We need a screw that clamps a graphics card to its cooler from behind, with a spring, not the tightening torque, setting the force.

Measure from the cooler's seat face, toward the screw's head:
- The seat is tapped M2, 5 mm deep, with a 90° countersink 2.5 mm wide.
- The card's back lies at 2.1 mm, or 1.9 to 2.4 mm with different chips. Its hole is 2.7 to 3.2 mm.
- Nothing may stand more than 2.67 mm behind the card.
- A conical spring (free length 3.3 mm, 16 N/mm, bore 2.6 mm, small end 4.4 mm outside) pushes on the card through a nylon washer, 10 mm across, 0.3 mm thick, with a 2.2 mm bore.

Force wanted: about 30 N, at most 36 N. Spring and washer must stay on the screw when it is taken out. Make 800,000 a year.

The force has to come from a fixed length, so the screw needs a hard stop. A 2.5 mm shoulder ends in a cone that seats in the countersink. The head's inner face is then 3.8 mm from the seat, which leaves the spring 3.8 − 2.1 − 0.3 = 1.4 mm and gives 16 × 1.9 = 30 N.

The shoulder passes the 2.7 mm hole but not the washer's 2.2 mm bore, so the washer, once pushed over, keeps itself and the spring on the 2.1 mm waist. The head is 5 mm across and only 0.7 mm high. It ends 2.6 mm behind the card at worst. The 1.3 mm hexagon socket runs 0.3 mm on into the waist.

At 800,000 a year it is cold headed from 23MnB4 steel, thread rolled, waist turned, hardened and nickel plated. A 1.5 mm relief separates thread and cone; the spring's 35 N is only 20 MPa there, and tightening against the stop adds to it.

The part in CadQuery (millimetres):

```python
"""Spring screw. Head down: z counts from the head's outer face, and the cooler's seat face lies at SEAT_Z. Spring and washer are captive on its waist; the shoulder's cone finds the card's hole and stops in the seat's countersink."""

import math

import cadquery as cq

MOUNT_THREAD = 2
THREAD_BLANK = 1.74
MOUNT_THREAD_L = 3.2
RELIEF_D = 1.5
RELIEF_L = 1
HEAD_D, HEAD_H, HEAD_R, SOCKET_AF, SOCKET_H = 5, 0.7, 0.3, 1.3, 1
WAIST_D, WAIST_L, SHOULDER_D, SHOULDER_L = 2.1, 3.3, 2.5, 0.5
SEAT_Z = HEAD_H + WAIST_L + SHOULDER_L

start, cone = SEAT_Z + RELIEF_L, (SHOULDER_D - THREAD_BLANK) / 2
profile = [
    (0, 0),
    (HEAD_D / 2, 0),
    (HEAD_D / 2, HEAD_H),
    (WAIST_D / 2, HEAD_H),
    (WAIST_D / 2, SEAT_Z - SHOULDER_L),
    (SHOULDER_D / 2, SEAT_Z - SHOULDER_L),
    (SHOULDER_D / 2, SEAT_Z),
    (THREAD_BLANK / 2, SEAT_Z + cone),
    (RELIEF_D / 2, SEAT_Z + cone),
    (RELIEF_D / 2, start),
    (MOUNT_THREAD / 2, start),
    (MOUNT_THREAD / 2, start + MOUNT_THREAD_L),
    (0, start + MOUNT_THREAD_L),
]
socket = cq.Workplane("XY").polygon(6, SOCKET_AF / math.cos(math.pi / 6)).extrude(SOCKET_H)

result = (
    cq.Workplane("XZ")
    .polyline(profile)
    .close()
    .revolve(360, (0, 0, 0), (0, 1, 0))
    .faces("<Z")
    .edges()
    .fillet(HEAD_R)
    .cut(socket)
)
```
